During assembly a fitter must hold back a spring-loaded rod with a fork slipped under this piece, and hold the rod with a spanner on it, so it stays on the rod for good. Its seat is a shoulder on the rod, where an M6 × 0.5 thread is full from 0.8 to 2.4 mm above; at the bottom of the stroke a fixed face lies 0.5 mm below the shoulder, and the housing around it is Ø13 inside, with a rim 1 mm wide on which the fork rests. The spring pulls with up to 14.7 N, the strut later works in vacuum at 4 K, and 120 are needed a year.

The fork and the spanner ask for different shapes, so the piece has two steps. Below is a disc of Ø12.2 × 0.8 mm for the fork to lift against. It is as wide as the Ø13 housing allows with 0.4 mm of air all round, so the fork spans only a short gap between rim and disc.

Above it is a hexagon, 10 mm across flats, with its corners turned down to Ø11.3. The whole is 2.4 mm high, which uses the rod's full thread to its end. That is 1.6 mm, or about three turns, plenty for 14.7 N. The underside is flat, so nothing reaches toward the fixed face below the shoulder.

Titanium grade 2 keeps it light. It would gall on the rod's stainless steel thread, so the two are put together with dry MoS2, which also bears vacuum and cold. It is turned and tapped on the end of the bar, given its hexagon there, and parted off.

The part in build123d (millimetres):

```python
"""Collar."""

from build123d import *

EDGE, LEAD_IN = 0.2, 0.3  # broken edges and lead-ins
COLLAR_THREAD = (6, 0.5)
COLLAR_D, COLLAR_H, COLLAR_FLATS, COLLAR_DISC, COLLAR_DISC_T = 11.3, 2.4, 10, 12.2, 0.8


def outer_step(radius, z_from, z_to, first=0.0, last=0.0):
    """A diameter from one height to another, with a chamfer, or a lead-in (depth, length), at its first and last edge."""
    (first, rise), (last, fall) = (edge if isinstance(edge, tuple) else (edge, edge) for edge in (first, last))
    start = [(radius - first, z_from), (radius, z_from + rise)] if first else [(radius, z_from)]
    end = [(radius, z_to - fall), (radius - last, z_to)] if last else [(radius, z_to)]
    return start + end


COLLAR_OUTSIDE = [
    *outer_step(COLLAR_DISC / 2, 0, COLLAR_DISC_T, last=EDGE),
    *outer_step(COLLAR_D / 2, COLLAR_DISC_T, COLLAR_H, last=LEAD_IN),
]


def half_section(outside, inside=None):
    """The section of a turned piece, solid to its axis unless it has an inside."""
    inside = inside or [(0, outside[0][1]), (0, outside[-1][1])]
    with BuildSketch(Plane.XZ) as section:
        Polygon(*outside, *reversed(inside), align=None)
    return section.sketch


with BuildPart() as collar:
    revolve(half_section(COLLAR_OUTSIDE), Axis.Z)
    Hole(COLLAR_THREAD[0] / 2)
    with Locations((0, 0, COLLAR_DISC_T)):
        with PolarLocations(COLLAR_FLATS / 2, 6):
            Box(COLLAR_D, COLLAR_D, COLLAR_H, align=(Align.MIN, Align.CENTER, Align.MIN), mode=Mode.SUBTRACT)

result = collar.part
```
